Four pneumatic units sit in a row behind the crossbeam of a benchtop machine, and need a common support. Datum: the beam's middle and mid-height, and the outer face of its 1.5 mm rear cover; y runs back.
- Inside the cover, a solid lip of the beam runs along z -43.5 and can take threads. The cover itself shouldn't carry weight.
- Regulator: 40 mm square, at x 31, underside at z -55. A 30 mm threaded neck points down, with a panel nut and a knob that is turned by hand below the beam.
- Valve (x -50), ejector (x -92) and vacuum switch (x -130) stand at the same height and are 18, 16 and 30 mm wide. Each is 40 mm deep, with two M3 threads underneath, 20 mm apart front to back.
- All four are centred on y 29.
- A filter bowl, 34 mm across, hangs at x 140 down to z -49, and is drained from below every day.
- Units and fittings weigh about 0.4 kg.
- Annual quantity: 300.

An angle does the job with one fold: a 24 mm upright against the beam and a shelf 56 mm deep, in 2 mm DC01, laser cut and powder coated.

Three M4 screws go through the upright and the cover into the beam's lip, so the lip takes the weight. They sit at x -110, -20 and 100, clear of the units, where a screwdriver reaches them from behind.

The units are 40 mm deep and centred 29 mm out, which leaves 9 mm to the cover. The upright takes 2 mm of that and the pan heads 3.1 mm, so 3.9 mm stays free.

The regulator hangs in a 30.5 mm hole, clamped by its panel nut, with the knob below the shelf. The other three units are screwed from underneath through pairs of 3.4 mm holes.

The shelf is 266 mm long, from x -150 to x 116. It stops 7 mm short of the filter bowl, so the drain stays open from below.

The part in build123d (millimetres):

```python
"""Air shelf. x and y run from the brief's datum; z = 0 is the shelf's underside, 57 below the beam's mid-height.

The constants give places in the machine: y from the front edge of its deck, z from the bench.
"""

import math
from build123d import *

RIGHT = (1, 0, 0)
BACK = (0, 1, 0)
SIDES = (-1, 1)
CUT = Mode.SUBTRACT
SHEET = 1.5
THICK = 2
DECK_Z = 180
COLUMN_Y = 359
COLUMN_L = 125
COLUMN_H = 372
BEAM_Z = DECK_Z + COLUMN_H
BEAM_H = 118
BEAM_REAR = COLUMN_Y + COLUMN_L / 2
BEAM_FLOOR = 10
BEAM_ROOF = 6
BEAM_LIP = (6, 11)
AIR_X, AIR_Y, AIR_Z, AIR_DEPTH = (-150, 116), 452, 554, 56
REGULATOR_X, VALVE_X, EJECTOR_X, VACUUM_SWITCH_X = 31, -50, -92, -130
SCREW_KINDS = {
    "Cap": ("ISO4762", {2.5: (4.5, 2.5, 2), 3: (5.5, 3, 2.5), 4: (7, 4, 3), 5: (8.5, 5, 4), 6: (10, 6, 5), 8: (13, 8, 6)}),
    "Button": ("ISO7380", {3: (5.7, 1.65, 2), 4: (7.6, 2.2, 2.5)}),
    "Pan": ("ISO7045", {3: (5.6, 2.4, 3), 4: (8, 3.1, 4.4)}),
    "Sunk": ("ISO10642", {3: (6.72, 1.86, 2), 4: (8.96, 2.48, 2.5)}),
    "Set": ("ISO4026", {3: (3, 0, 1.5), 4: (4, 0, 2)}),
    "Dog": ("ISO4028", {3: (3, 0, 1.5)}),
}
CLEARANCE = {2.5: 2.9, 3: 3.4, 4: 4.5, 5: 5.5, 6: 6.6, 8: 9}
COUNTERBORE = {2.5: 5, 3: 6, 4: 8, 5: 10, 6: 11, 8: 15}


def facing(point, way, across=None):
    """A place at point whose z runs along way."""
    return Plane(origin=point, x_dir=across or (BACK if abs(tuple(way)[0]) > 0.9 else RIGHT), z_dir=way).location


def pair(dx, dy=0, x=0, y=0):
    return [(x + s * dx / 2, y + s * dy / 2) for s in SIDES]


AIR_AT = Pos(0, BEAM_REAR + SHEET, AIR_Z)
REGULATOR_AT, VALVE_AT, EJECTOR_AT, VACUUM_SWITCH_AT = [Pos(x, AIR_Y, AIR_Z + THICK) for x in (REGULATOR_X, VALVE_X, EJECTOR_X, VACUUM_SWITCH_X)]


class Screws:
    """Like screws at spots on faces whose z points to the heads. grip: from the face to the thread or nut; sink: depth of the counterbore."""
    placed = {}

    def __init__(self, kind, d, length, faces, spots, grip, sink=0, clinch=False, insert=False):
        self.kind, self.d, self.length, self.grip, self.sink = kind, d, length, grip, sink
        self.faces = [face * Pos(x, y) for face in (faces if isinstance(faces, list) else [faces]) for x, y in spots]
        self.names = self.enter(f"{kind} screw M{d}x{length}", [face * Pos(0, 0, -sink) for face in self.faces])
        self.nuts = self.enter(f"Clinch nut M{d}", [face * Pos(0, 0, -grip) * Rot(180, 0, 0) for face in self.faces]) if clinch else []
        self.inserts = self.enter(f"Insert M{d}", [face * Pos(0, 0, -grip) for face in self.faces]) if insert else []

    def enter(self, piece, places):
        there = self.placed.setdefault(piece, [])
        there += places
        return [f"{piece}-{k + 1}" for k in range(len(there) - len(places), len(there))]


def under(place, z=0):
    return place * Pos(0, 0, -z) * Rot(0, 180, 0)


ONE = [(0, 0)]
LIP_ROWS = (BEAM_Z + BEAM_FLOOR + BEAM_LIP[1] / 2, BEAM_Z + BEAM_H - BEAM_ROOF - BEAM_LIP[1] / 2)
AIR_SCREWS = Screws("Pan", 4, 10, facing((0, BEAM_REAR + SHEET + THICK, LIP_ROWS[0]), BACK), [(-110, 0), (-20, 0), (100, 0)], SHEET + THICK)
VALVE_SCREWS, EJECTOR_SCREWS, VACUUM_SWITCH_SCREWS = [Screws("Button", 3, 6, under(unit, THICK), pair(0, 20), THICK) for unit in (VALVE_AT, EJECTOR_AT, VACUUM_SWITCH_AT)]


def span(size):
    return size if isinstance(size, tuple) else (-size / 2, size / 2)


def boss(d, z, spots=ONE, mode=Mode.ADD, on=Pos()):
    z0, z1 = sorted(span(z))
    with Locations(*[place * Pos(x, y, (z0 + z1) / 2) for place in (on if isinstance(on, list) else [on]) for x, y in spots]):
        Cylinder(d / 2, z1 - z0, mode=mode)


def bore(d, z, spots=ONE, on=Pos()):
    boss(d, z, spots, CUT, on)


def folded(plane, points, t, along, radii=None):
    """Bent sheet. One face runs through points and the metal lies to its left; inside radii are t unless given."""
    corners = [Vector(*p) for p in points]
    ways = [(b - a).normalized() for a, b in zip(corners, corners[1:])]
    lefts = [Vector(-w.Y, w.X) for w in ways]
    edges = [Edge.make_line(corners[k], corners[k] + lefts[k] * t) for k in (0, -1)]
    for depth in (0, t):
        here = corners[0] + lefts[0] * depth
        for k, inside in enumerate(radii or [t] * (len(points) - 2)):
            turn = math.atan2(ways[k].cross(ways[k + 1]).Z, ways[k].dot(ways[k + 1]))
            hand, radius = math.copysign(1, turn), inside + t * (turn > 0)
            centre = corners[k + 1] - ways[k] * radius * math.tan(abs(turn) / 2) + lefts[k] * hand * radius
            a, b, c = [centre - left.normalized() * (hand * radius - depth) for left in (lefts[k], lefts[k] + lefts[k + 1], lefts[k + 1])]
            edges += [Edge.make_line(here, a), Edge.make_three_point_arc(a, b, c)]
            here = c
        edges.append(Edge.make_line(here, corners[-1] + lefts[-1] * depth))
    start, end = sorted(span(along))
    extrude(plane.offset(start) * Face(Wire.combine(edges, 1e-6)[0]), amount=end - start, dir=plane.z_dir)


def seen_from(at, places):
    return [at.inverse() * place for place in places]


def clearance_holes(at, *fastenings):
    """Through holes, with their counterbores or countersinks, in the piece that stands at at."""
    for screws in fastenings:
        faces = seen_from(at, screws.faces)
        bore(CLEARANCE[screws.d], (-screws.grip, 0), on=faces)
        if screws.sink:
            bore(COUNTERBORE[screws.d], (-screws.sink, 0), on=faces)
        if screws.kind == "Sunk":
            head = SCREW_KINDS["Sunk"][1][screws.d][0] / 2
            with Locations(*faces):
                Cone(0, head, head, align=(Align.CENTER, Align.CENTER, Align.MAX), mode=CUT)


with BuildPart() as shelf:
    folded(Plane.YZ, [(0, 24), (0, 0), (AIR_DEPTH, 0)], THICK, AIR_X)
    bore(30.5, (0, THICK), [(REGULATOR_X, AIR_Y - AIR_AT.position.Y)])
    clearance_holes(AIR_AT, AIR_SCREWS, VALVE_SCREWS, EJECTOR_SCREWS, VACUUM_SWITCH_SCREWS)

result = shelf.part
```
